- Carries a robot's forearm and its roll drive, and turns on the lower arm.
- Datum: x along the elbow axis, y rearward, z up; the roll axis lies along y at z = 140.
- Elbow reducer: seat x = −82, pilot 110, case 133, sixteen M5 on 123. The arm's hub turns at x = −110.
- Elbow motor: face x = 0, pilot 70, four M6 on 90; shaft seal 32 × 47 × 7 from x = −21 to −14; round cover at x = 130, four M5 on 144, the first 6° from y toward z.
- Roll reducer: seat y = −74, pilot 70, case 110, eight M4 on 100. Front bearing 115 × 13 from y = −134.
- Roll motor plate: M4 at x = ±38, z = 103 and 117, y = −26.
- Lid: y = 120, M4 at x = ±57, z = 87 and 207.
- Conduit: M32×1.5 at (−80, 62, 150).
- Lead bracket: M4 at x = ±12, z = 198, y = 25. Earth terminals: M5 at x = ±48, z = 190, y = −56.
- Customer's pads: M5, 60 apart, on top.
- Loads: 612 N m about x; 490 N m bending at the roll bearings.
- Mist, drips; 300 yearly.

Two bores cross at right angles, 140 mm apart, and both must stay sealed and true. One casting holds them without joints. A356 keeps weight off the arm that carries it, and sand moulds with two cores suit 300 a year.

A round barrel along x holds reducer and motor; a box along y holds the roll drive. A tapered web joins them, tangent to the barrel. One cored room runs through all three, so leads pass from the conduit to both motors. Walls are about 6 mm, with 3 mm of stock on the main cut faces.

The roll reducer and the bearing ahead of it share the 490 N m. The bearing's seat is 0.02 mm larger than the ring, so it slides and the reducer alone locates the forearm.

A 149 mm register stands inside the round cover's rim. Chuck jaws hold it while the elbow reducer's seat is cut from the other end.

The part in build123d (millimetres):

```python
"""Elbow. J3 is the elbow axis, J4 the roll axis."""

import math
from functools import cache
from typing import NamedTuple
from build123d import *

FOREARM_UP = 140
NOTCH_W, NOTCH_L, NOTCH_DEEP = 4, 5, 2   # at an axis's zero, a gauge key drops into the notches on both sides of its seam
DRAFT, STOCK, COVER_STOCK, COVER_WALL = 1, 3, 2, 4
PITCH = {3: 0.5, 4: 0.7, 5: 0.8, 6: 1, 8: 1.25, 10: 1.5, 12: 1.75, 32: 1.5}
PLUG_D = 8
PLUG_PITCH = 1
ELBOW_EARTH = (48, 190)
BARREL_IN = -109
SLOT_W = 13
GLAND_THREAD = 32
J3_MOTOR_X, J3_MOTOR_TURN, J3_FLOOR = 0, 51, -36
ELBOW_R = 80
ELBOW_OUT = 130
REGISTER_D, REGISTER_H, REGISTER_BORE = 149, 20, 134   # inside the J3 cover; the jaws hold it while the reducer's seat is cut
HEAD_HALF, HEAD_LOW, HEAD_TOP, HEAD_FRONT, HEAD_REAR, HEAD_EDGE = 68, 76, 218, -135, 120, 11
WEB_HALF, WEB_FRONT, WEB_KNEE, ELBOW_WALL = 55, -100, 28, 6
PAD_Y, PAD_L, PAD_W, PAD_H = (-88, 48), 80, 16, 10
PORT_Y, PORT_Z, PORT_D, PORT_X = 62, 150, 74, -80
RING_D = 132
NOSE_PLUG_Y = -107
J4_CASE = -74
J4_WALL = -56
J4_BEARING, J4_BEARING_Y = (90, 115, 13), HEAD_FRONT + 1   # 6818, in the mouth of the nose
J4_CASE_D = 110
J4_CASE_PCD = 100
J4_PILOT = 70
J4_PLATE_Y = -26
BRACKET_Y = 25
BRACKET_W = 42
BRACKET_BOSS = 8
BRACKET_SCREWS = [(-12, 58), (12, 58)]
SLIDE = 0.02
FLOAT = 0.5


class Motor(NamedTuple):
    """A braked servo motor with an absolute encoder."""
    frame: int
    length: int
    flange: int
    pilot: int
    pcd: int
    screw: int
    shaft: int
    reach: int


class Cycloid(NamedTuple):
    """A solid two-stage cycloidal reducer; x as fitted."""
    outer: int
    case_pcd: int
    case_screw: int
    pilot: int
    seat: int
    rear: int
    out_d: int
    out_pcd: int
    out_screw: int
    stop_at: int     # the middle of its stop block, in degrees
    pad_at: int      # from there to the middle of a pad that touches it


J3_MOTOR = Motor(80, 164, 8, 70, 90, 6, 19, 35)
J3_REDUCER = Cycloid(133, 123, 5, 110, -82, -52, 94, 68, 8, 90, 55)
INPUT_D = 32
INPUT_SEAL = (32, 47, 7)
CASE_SCREWS = 16
CASE_STEP = 360 / CASE_SCREWS
J3_VENT_AT = 270 + CASE_STEP / 2                     # degrees; the vent passes between two of the case's holes
X, Y, Z, ORIGIN = Vector(1, 0, 0), Vector(0, 1, 0), Vector(0, 0, 1), Vector(0, 0, 0)
J4_AXIS = Vector(0, 0, FOREARM_UP)


class Holes(NamedTuple):
    """Round features, entered at the points "at" from the side "out": drill, tap, ream, sink (a counterbore) or bore."""
    name: str
    kind: str
    at: list
    out: Vector
    d: float
    depth: float
    lead: float = 0         # lead-in chamfer
    through: bool = False
    over: float = 0         # metal that stands above the mouth
    cored: float = 0        # diameter that is there already
    fine: float = 0         # pitch of a fine thread


class Flat(NamedTuple):
    """A milled face or pocket floor: all inside the outline is taken away up to "high" above the plane."""
    name: str
    kind: str
    plane: Plane
    outline: Sketch
    high: float
    cutter: float = 20


def facing(out, at):
    """The plane through a point that looks along an axis; its x is the piece's x, or y where it looks along x."""
    return Plane(at, x_dir=Y if abs(out.X) > 0.5 else X, z_dir=out)


def ring(centre, axis, pcd, count, start=0):
    """Points on a pitch circle, counted about the positive axis."""
    plane = facing(Vector(abs(axis.X), abs(axis.Y), abs(axis.Z)), centre)
    return [plane.from_local_coords(polar(pcd / 2, start + 360 * k / count)) for k in range(count)]


def polar(radius, angle):
    return radius * math.cos(math.radians(angle)), radius * math.sin(math.radians(angle))


def spun(profile, plane=Plane.XY):
    """A body of revolution about the plane's normal, from corners (r, z) or (r, z, radius)."""
    with BuildPart(mode=Mode.PRIVATE) as body:
        with BuildSketch(Plane(plane.origin, x_dir=plane.x_dir, z_dir=-plane.y_dir)):
            add(outline(profile))
        revolve(axis=Axis(plane.origin, plane.z_dir))
    return body.part


def outline(corners):
    """A flat face from corners (u, v) or (u, v, radius)."""
    face = Face(Wire.make_polygon([c[:2] for c in corners]))
    for u, v, radius in (c for c in corners if len(c) == 3):
        face = face.fillet_2d(radius, [min(face.vertices(), key=lambda p: math.hypot(p.X - u, p.Y - v))])
    return face if face.normal_at().Z > 0 else -face


def panel(width, height, corner=0, at=(0, 0)):
    """A rectangle with round corners."""
    return outline([(at[0] + i * width / 2, at[1] + j * height / 2, corner)[:3 if corner else 2] for i, j in ((-1, -1), (1, -1), (1, 1), (-1, 1))])


def disc(radius, at=(0, 0)):
    return Face(Wire.make_circle(radius, Plane((*at, 0))))


def slot(start, end, width):
    """An oblong hole between two centres."""
    a, b = Vector(*start), Vector(*end)
    way = (b - a).normalized() * width / 2
    side = Z.cross(way)
    return Face(Wire([Edge.make_line(a - side, b - side), Edge.make_three_point_arc(b - side, b + way, b + side),
                      Edge.make_line(b + side, a + side), Edge.make_three_point_arc(a + side, a - way, a - side)]))


def drafted(face, plane, below, above, draft=DRAFT):
    """A face drawn out to both sides of a parting plane, with draft."""
    with BuildPart(mode=Mode.PRIVATE) as body:
        if above:
            extrude(plane * face, amount=above, taper=draft)
        if below:
            extrude(-(plane * face), amount=below, taper=draft)
    return body.part


def blend(builder, radius, where=lambda p: True):
    """Fillets the sharp inside edges of a casting whose middles lie "where"."""
    body, sides, hollow = builder.part.solids()[0], {}, []
    for face in body.faces():
        for edge in face.edges():
            sides.setdefault(edge, []).append(face)
    for edge, faces in sides.items():
        middle = edge.position_at(0.5)
        if len(faces) == 2 and edge.length > 0.5 and where(middle):
            a, b = (face.normal_at(middle) for face in faces)
            hollow += [edge] * (a.dot(b) < 0.96 and body.is_inside(middle + (a - b).normalized() * 0.3))
    fillet(hollow, radius)


def thread_pitch(holes):
    return holes.fine or PITCH.get(holes.d, 0)


def drilled_depth(holes):
    """How far the drill's full diameter goes ahead of a tap or reamer."""
    return holes.depth + (0 if holes.through else 3 * thread_pitch(holes) if holes.kind == "tap" else 0.55)


def drill_size(holes):
    return {"tap": round(holes.d - thread_pitch(holes), 2), "ream": holes.d - 0.2}.get(holes.kind, holes.d)


def machine(cuts):
    """Takes the machined features out of the piece that is being built."""
    for cut in cuts:
        if isinstance(cut, Flat):
            extrude(cut.plane * cut.outline, amount=cut.high, mode=Mode.SUBTRACT)
            continue
        r, core = cut.d / 2, drill_size(cut) / 2
        mouth = [(r + cut.lead, cut.over), (r + cut.lead, 0), (r, -cut.lead)][not cut.over:] if cut.lead else [(r, cut.over)]
        blind = cut.kind in ("tap", "ream") and not cut.through
        floor = [(core, -cut.depth), (core, -drilled_depth(cut)), (0, -drilled_depth(cut) - 0.6 * core)] if blind else [(0, -cut.depth)]
        if cut.depth:
            tool = spun([(0, cut.over), *mouth, (r, -cut.depth), *floor])
        else:   # only a face, round what is cored
            tool = spun([(cut.cored / 2, cut.over), (r, cut.over), (r, 0), (cut.cored / 2, 0)])
        add([facing(cut.out, p) * tool for p in cut.at], mode=Mode.SUBTRACT)


def reducer_room(size, axis, motor_x, chamber):
    """The cored seat of a cycloidal reducer and the grease chamber behind it."""
    mouth, pilot = size.outer / 2 + 1 - STOCK, size.pilot / 2 - STOCK
    return spun([(0, BARREL_IN - STOCK), (mouth, BARREL_IN - STOCK), (mouth, size.seat - STOCK), (pilot, size.seat - STOCK), (pilot, size.rear + 5, 3),
                 (chamber, size.rear + 5, 3), (chamber, motor_x - 22, 6), (0, motor_x - 22)], axis)


def head_section(inset, chamfer_by):
    """The elbow box seen along J4."""
    x, low, top = HEAD_HALF - inset, HEAD_LOW + inset, HEAD_TOP - inset
    half = [(x - chamfer_by, low), (x, low + chamfer_by), (x, top - chamfer_by), (x - chamfer_by, top)]
    return [(0, low - 1), *half, (0, top + 1), *((-u, v) for u, v in half[::-1])]


def web_outline(inset):
    """The web between the J3 barrel and the box: tangent to the barrel at the front and underneath."""
    r = ELBOW_R - inset
    return outline([(WEB_FRONT + inset, HEAD_LOW + 20), (WEB_FRONT + inset, HEAD_LOW - 2), polar(r - 0.5, 198), polar(r - 0.5, -42),
                    (HEAD_REAR - 2 - inset, WEB_KNEE + inset / 3, 12), (HEAD_REAR - 2 - inset, HEAD_LOW + 20)])


@cache
def elbow_outside():
    nose = facing(Y, J4_AXIS)
    with BuildPart() as elbow:
        with BuildPart() as box:
            extrude(Plane.XZ.offset(-HEAD_REAR - 10) * outline(head_section(0, HEAD_EDGE)), amount=HEAD_REAR - HEAD_FRONT + 20)
            add(spun([(0, HEAD_FRONT - 6), (RING_D / 2 - 1.5, HEAD_FRONT - 6), (RING_D / 2 - 1.5, HEAD_FRONT + 1), (104, HEAD_FRONT + 52), (104, HEAD_REAR + 10), (0, HEAD_REAR + 10)], nose), mode=Mode.INTERSECT)
            ends = panel(HEAD_REAR - HEAD_FRONT + 2 * STOCK + 2, 200, 0, ((HEAD_REAR + HEAD_FRONT) / 2, FOREARM_UP))
            add(drafted(ends, Plane.YZ, 70, 70), mode=Mode.INTERSECT)
        add(drafted(web_outline(0), Plane.YZ, WEB_HALF, WEB_HALF))
        add(spun([(0, BARREL_IN - STOCK), (ELBOW_R, BARREL_IN - STOCK), (ELBOW_R + 2, 0), (ELBOW_R - 0.4, ELBOW_OUT + STOCK),
                  (REGISTER_D / 2 + 2, ELBOW_OUT + REGISTER_H), (0, ELBOW_OUT + REGISTER_H)], Plane.YZ))
        for y in PAD_Y:   # pads for a valve or wire feeder
            add(drafted(panel(PAD_W, 2 * PAD_H + 2 * COVER_STOCK + 2, 2, (y, HEAD_TOP)), Plane.YZ, PAD_L / 2, PAD_L / 2))
        with BuildPart() as port:   # conduit boss
            extrude(facing(-X, (-HEAD_HALF + 2, PORT_Y, PORT_Z)) * disc(PORT_D / 2), amount=-PORT_X - HEAD_HALF + 2 + COVER_STOCK, taper=8)
            fillet(port.edges().sort_by(Axis.X)[0], 5)
        blend(elbow, 6, lambda p: p.Z < HEAD_LOW - 6)
        blend(elbow, 3, lambda p: p.Z > PORT_Z - 1)
    return elbow.part


@cache
def elbow_rooms():
    """The motor rooms with the J4 reducer's bore, and the J3 reducer's seat."""
    half, nose = WEB_HALF - ELBOW_WALL, facing(Y, J4_AXIS)
    with BuildPart() as room:
        extrude(Plane.XZ.offset(-J4_WALL) * outline(head_section(ELBOW_WALL, 8)), amount=J4_WALL - HEAD_REAR + 14)
        extrude(Plane.XZ.offset(14 - HEAD_REAR) * outline(head_section(ELBOW_WALL + 1, 17)), amount=-14 - STOCK - 2)
        with BuildPart() as web:
            extrude(Plane.YZ.offset(J3_FLOOR) * web_outline(ELBOW_WALL + 1), amount=half - J3_FLOOR)
            extrude(Plane.YZ.offset(1 - half) * (web_outline(ELBOW_WALL + 1) - disc(66)), amount=half - 37)   # beside the J3 reducer's seat
            extrude(Plane.YZ.offset(-half) * panel(165, 26, 4, (24, HEAD_LOW + 13)), amount=2 * half)
            extrude(Plane.XZ.offset(-J4_WALL) * panel(120, 120, 0, (0, FOREARM_UP - 8)), amount=62, mode=Mode.SUBTRACT)
        add(spun([(0, J3_FLOOR), (ELBOW_R - ELBOW_WALL + 1, J3_FLOOR, 4), (ELBOW_R - ELBOW_WALL, ELBOW_OUT - 18, 4), (REGISTER_BORE / 2, ELBOW_OUT - 14),
                  (REGISTER_BORE / 2, ELBOW_OUT + REGISTER_H), (0, ELBOW_OUT + REGISTER_H)], Plane.YZ))
        add(spun([(0, -37), (54, -37), (53, J3_MOTOR_X + STOCK), (0, J3_MOTOR_X + STOCK)], Plane.YZ), mode=Mode.SUBTRACT)   # the J3 motor's pedestal
        for x in (-38, 38):   # pillars of the J4 motor plate
            extrude(facing(Y, (x, J4_WALL, 111)) * panel(14, 30, 5), amount=J4_PLATE_Y - J4_WALL + COVER_STOCK, mode=Mode.SUBTRACT)
        boss = panel(BRACKET_W - 2, 28, 5, (0, FOREARM_UP + BRACKET_SCREWS[0][1] + 7))   # of the lead bracket
        extrude(Plane.XZ.offset(-BRACKET_Y) * boss, amount=BRACKET_BOSS, mode=Mode.SUBTRACT)
        bore = J4_CASE_D / 2 + 1 - STOCK
        add(spun([(0, HEAD_FRONT - STOCK - 2), (bore, HEAD_FRONT - STOCK - 2), (bore, J4_CASE - STOCK), (J4_PILOT / 2 - STOCK, J4_CASE - STOCK), (J4_PILOT / 2 - STOCK, J4_WALL + 1), (0, J4_WALL + 1)], nose))
    return room.part, reducer_room(J3_REDUCER, Plane.YZ, J3_MOTOR_X, 36)


J3_COVER_PLANE = Plane.YZ.offset(ELBOW_OUT)
J3_COVER_SCREWS = [(polar(ELBOW_R - 8, a), polar(1, a)) for a in (186, 96, 6, 276)]
LID_SCREWS = [(x * (HEAD_HALF - 11), (HEAD_LOW + HEAD_TOP) / 2 + z * ((HEAD_TOP - HEAD_LOW) / 2 - 11)) for x in (-1, 1) for z in (-1, 1)]


def on(plane, places):
    return [plane.from_local_coords(p) for p in places]


def faced(name, out, at, width, height, high=STOCK + 4):
    return Flat(name, "face", facing(out, at), panel(width, height), high)


def zero_notch(out, centre, away, radius, length=NOTCH_L):
    """One half of a zero mark: a notch in the rim of a joint's face"""
    plane = Plane(centre - out * length, x_dir=away, z_dir=out)
    return Flat("zero notch", "pocket", plane, slot((radius - NOTCH_DEEP + NOTCH_W / 2, 0), (radius + NOTCH_W, 0), NOTCH_W), length, 3)


def cycloid_cuts(name, size, centre, motor, motor_x, turn):
    """The seats of a cycloidal reducer and of its motor, on one axis."""
    at = lambda x: centre + X * x
    wall = motor_x - 22
    return [
        Holes("case recess", "bore", [at(BARREL_IN)], -X, size.outer + 2, size.seat - BARREL_IN, 0.5, cored=size.pilot - 2 * STOCK),
        Holes("case pilot", "bore", [at(size.seat)], -X, size.pilot, size.rear + 5 - size.seat, 0.5, cored=size.pilot - 2 * STOCK),
        Holes("input bore", "bore", [at(wall)], -X, INPUT_D + 4, 14, through=True),
        Holes("seal seat", "bore", [at(wall)], -X, INPUT_SEAL[1], INPUT_SEAL[2] + 1, cored=INPUT_D + 4),
        Holes(f"{name} case screws", "tap", ring(at(size.seat), X, size.case_pcd, CASE_SCREWS), -X, size.case_screw, 15),
        Holes("motor face", "bore", [at(motor_x)], X, motor.pcd + 22, 0, over=STOCK, cored=motor.pilot - 10),
        Holes("motor pilot", "bore", [at(motor_x)], X, motor.pilot, 4, over=STOCK, cored=INPUT_D + 4),
        Holes("input bore", "bore", [at(motor_x - 4)], X, INPUT_D + 4, 5, through=True, over=4 + STOCK),
        Holes(f"{name} motor screws", "tap", ring(at(motor_x), X, motor.pcd, 4, turn + 45), X, motor.screw, 12 if motor.screw == 8 else 14),
    ]


def gland_cuts(at, wall, high):
    return [Holes("conduit seat", "bore", [at], -X, 44, 0, over=high), Holes("conduit thread", "tap", [at], -X, GLAND_THREAD, wall, through=True)]


def grease_cuts(name, at, out, wall):
    return [Holes(f"{name} grease", "tap", [at], out, PLUG_D, 9, over=2, fine=PLUG_PITCH), Holes("grease way", "drill", [at], out, 5, wall + STOCK, through=True, over=2)]


J4_PLATE_SCREWS = [(x, z) for x in (-38, 38) for z in (103, 117)]


@cache
def elbow_cuts():
    axis = lambda y: J4_AXIS + Y * y
    middle, seat = (HEAD_LOW + HEAD_TOP) / 2, J4_BEARING_Y + J4_BEARING[2] + FLOAT
    vent = Vector(0, *polar(1, J3_VENT_AT))
    return [
        faced("end face", -X, X * BARREL_IN, 2 * ELBOW_R + 6, 2 * ELBOW_R + 6),
        *cycloid_cuts("J3", J3_REDUCER, ORIGIN, J3_MOTOR, J3_MOTOR_X, J3_MOTOR_TURN),
        zero_notch(-X, X * BARREL_IN, Y, ELBOW_R),
        Holes("clamping holes", "drill", ring(X * J3_REDUCER.seat, X, J3_REDUCER.case_pcd, 4), -X, 5 - PITCH[5], J3_FLOOR - J3_REDUCER.seat, through=True, over=STOCK),   # four of the case's, drilled on
        *gland_cuts(Vector(PORT_X, PORT_Y, PORT_Z), -PORT_X - HEAD_HALF + ELBOW_WALL, COVER_STOCK),
        Holes("J3 cover face", "bore", [X * ELBOW_OUT], X, REGISTER_D + 40, 0, over=REGISTER_H, cored=REGISTER_D),
        *(Flat("gap for the cover's rib", "pocket", J3_COVER_PLANE, slot(*(tuple(Vector(*way) * r)[:2] for r in (REGISTER_BORE / 2 - 2, ELBOW_R)), SLOT_W + 2 * COVER_WALL + 3), REGISTER_H)
          for _, way in J3_COVER_SCREWS),
        Holes("J3 cover screws", "tap", on(J3_COVER_PLANE, [at for at, _ in J3_COVER_SCREWS]), X, 5, 10),
        Holes("nose", "bore", [axis(HEAD_FRONT)], -Y, RING_D + 10, 0, over=STOCK + 1, cored=J4_CASE_D - 8),
        Holes("J4 bearing seat", "bore", [axis(HEAD_FRONT)], -Y, J4_BEARING[1] + SLIDE, seat - HEAD_FRONT, 0.5, cored=J4_CASE_D - 8),
        Holes("J4 reducer bore", "bore", [axis(seat)], -Y, J4_CASE_D + 2, J4_CASE - seat, cored=J4_PILOT - 2 * STOCK),
        zero_notch(-Y, axis(HEAD_FRONT), -X, RING_D / 2 - 1),
        Holes("J4 pilot", "bore", [axis(J4_CASE)], -Y, J4_PILOT, J4_WALL - J4_CASE, 0.5, True, cored=J4_PILOT - 2 * STOCK),
        Holes("J4 case screws", "tap", ring(axis(J4_CASE), Y, J4_CASE_PCD, 8, 22.5), -Y, 4, 13),
        faced("lid face", Y, (0, HEAD_REAR, middle), 2 * HEAD_HALF + 8, HEAD_TOP - HEAD_LOW + 8),
        Holes("lid screws", "tap", [Vector(x, HEAD_REAR, z) for x, z in LID_SCREWS], Y, 4, 9.5),
        *(Flat("pillar", "pocket", facing(Y, (x, J4_PLATE_Y, 111)), panel(17, 33, 5.2), COVER_STOCK, 10) for x in (-38, 38)),
        Holes("J4 plate screws", "tap", [Vector(x, J4_PLATE_Y, z) for x, z in J4_PLATE_SCREWS], Y, 4, 9),
        Holes("bracket screws", "tap", [axis(BRACKET_Y) + Vector(x, 0, z) for x, z in BRACKET_SCREWS], Y, 4, BRACKET_BOSS, through=True),
        *grease_cuts("J4", Vector(0, NOSE_PLUG_Y, HEAD_TOP), Z, HEAD_TOP - FOREARM_UP - J4_CASE_D / 2),
        Holes("earth screw", "tap", [Vector(side * ELBOW_EARTH[0], J4_WALL, ELBOW_EARTH[1]) for side in (-1, 1)], Y, 5, 8),
        *grease_cuts("J3", X * (J3_REDUCER.rear + 2) + vent * ELBOW_R, vent, ELBOW_R - J3_REDUCER.pilot / 2),   # the vent
        *(faced("pad", Z, (0, y, HEAD_TOP + PAD_H), PAD_L + 6, PAD_W + 6) for y in PAD_Y),
        Holes("pad threads", "tap", [Vector(x, y, HEAD_TOP + PAD_H) for x in (-30, 30) for y in PAD_Y], Z, 5, 8),
    ]


with BuildPart() as elbow:
    add(elbow_outside())
    add(list(elbow_rooms()), mode=Mode.SUBTRACT)
    machine(elbow_cuts())

result = elbow.part
```
